The front knob of our planer is hollow, so that a screw inside can be reached during assembly. Your part closes that hollow for good and becomes the surface under the carpenter's palm.

The knob is pressed phenolic. Its top has a recess 55.5 mm across and 2 mm deep. From the recess's floor a bore 50 mm across goes down 7 mm, narrowing by 1 degree a side. Nothing else in the hollow comes near. The palm presses down with up to 100 N, and sawdust and sweat must stay out. It never has to come off in normal use. We build 12,000 planers a year, with one cap each.

A light moulding in ABS is enough, glued in because nobody needs to open it.

The palm's load should go into the knob's ledge and not into the glue. So the rim, 55 mm across, sits on the recess's floor outside the bore. Even at 100 N that ring of about 410 mm² sees only 0.24 MPa. The rim is 2.1 mm high at its edge, level with the knob's top to 0.1 mm.

A skirt 5 mm deep centres the cap. It is 49.9 mm across and tapers with the bore, leaving about 0.05 mm a side for glue. The skirt is 1.7 to 2 mm thick and the top 2.2 mm, close enough to mould without deep sinks. From the rim the top rises to a ring 33 mm across, with a dish 1.3 mm deep inside it. The gate is at the skirt's free end, where it is hidden.

CAD program (CadQuery, mm):

```python
"""Knob cap."""

import math

import cadquery as cq

KNOB_H = 56
CAP_D = 55
DISH_D = 33
CAP_SEAT = KNOB_H - 5
CAP_BORE = 50

r, skirt = CAP_D / 2, CAP_BORE / 2 - 0.05
ring, hollow = (DISH_D / 2, KNOB_H - CAP_SEAT), (DISH_D / 2, KNOB_H - CAP_SEAT - 2.2)


def dish_mid(bottom, rim):
    """Point halfway out on the dish arc, which is level at the axis."""
    rise = rim[1] - bottom
    radius = (rim[0] ** 2 + rise**2) / (2 * rise)
    x = rim[0] / 2
    return (x, bottom + radius - math.sqrt(radius**2 - x**2))


result = (
    cq.Workplane("XZ")
    .moveTo(0, 3.7)
    .threePointArc(dish_mid(3.7, ring), ring)
    .lineTo(r - 0.1, 2.1)
    .lineTo(r, 0)
    .lineTo(skirt, 0)
    .lineTo(skirt - 0.1, -5)
    .lineTo(skirt - 1.8, -5)
    .lineTo(skirt - 2, 1)
    .lineTo(*hollow)
    .threePointArc(dish_mid(1.5, hollow), (0, 1.5))
    .close()
    .revolve(360, (0, 0, 0), (0, 1, 0))
)
```
